Five posts hold the upper and middle plates of a quadcopter frame 23 mm apart, which makes 5,000 a year.

Take the lower end face as datum, with the post's axis as centre. Both plates are 2.5 mm carbon laminate with 3.2 mm holes. An M3 screw comes through each plate: up to 6 mm deep from below and up to 5.5 mm deep from above. The ends must sit square, because the plates rely on them for spacing.

At full thrust an arm root presses up to 118 N against the lower end, and crashes add sharp knocks. At the tail the lower plate ends in a 5 mm radius round the post, and a TPU bumper's sleeve, 6.1 mm in the bore at its narrowest, slips over the post from below, so stay within 6 mm across. Every gram counts, and the frame gets wet.

A round post with a thread at each end is a turning job. Aluminium 7075-T6 keeps it light and holds M3 threads well; anodising protects it from the wet.

Full threads run 7.5 mm deep from each end, more than the 6 mm that the longer screw enters. The drill goes to 9.5 mm, which leaves room for the tap's lead and a solid web in the middle.

Collars 6 mm across and 2.5 mm high give the plates a seat and pass the bumper's bore with 0.1 mm to spare. Between them the post narrows to 4.6 mm, which saves about 0.5 g each. The weakest section is where the thread runs inside this waist: π/4 × (4.6² − 3²) = 9.6 mm², so even the whole 118 N gives only 12 MPa.

Both ends are alike, so a post cannot be fitted the wrong way up.

The part in CadQuery (millimetres):

```python
"""Standoff."""

from math import radians, tan
import cadquery as cq

M3 = 3
M3_CORE = 2.5
STANDOFF_H = 23
COLLAR_D, COLLAR_H, WAIST_D, WAIST_RUN = 6, 2.5, 4.6, 1.5
STANDOFF_THREAD, STANDOFF_DRILL, BREAK = 7.5, 9.5, 0.2

point = M3_CORE / 2 / tan(radians(59))
standoff = (
    cq.Workplane("XZ")
    .polyline([
        (M3 / 2 + BREAK, 0), (COLLAR_D / 2 - BREAK, 0), (COLLAR_D / 2, BREAK), (COLLAR_D / 2, COLLAR_H), (WAIST_D / 2, COLLAR_H + WAIST_RUN),
        (WAIST_D / 2, STANDOFF_H / 2), (0, STANDOFF_H / 2), (0, STANDOFF_DRILL + point), (M3_CORE / 2, STANDOFF_DRILL),
        (M3_CORE / 2, STANDOFF_THREAD), (M3 / 2, STANDOFF_THREAD), (M3 / 2, BREAK),
    ])
    .close()
    .revolve(360, (0, 0, 0), (0, 1, 0))
    .mirror("XY", (0, 0, STANDOFF_H / 2), union=True)
)

result = standoff
```
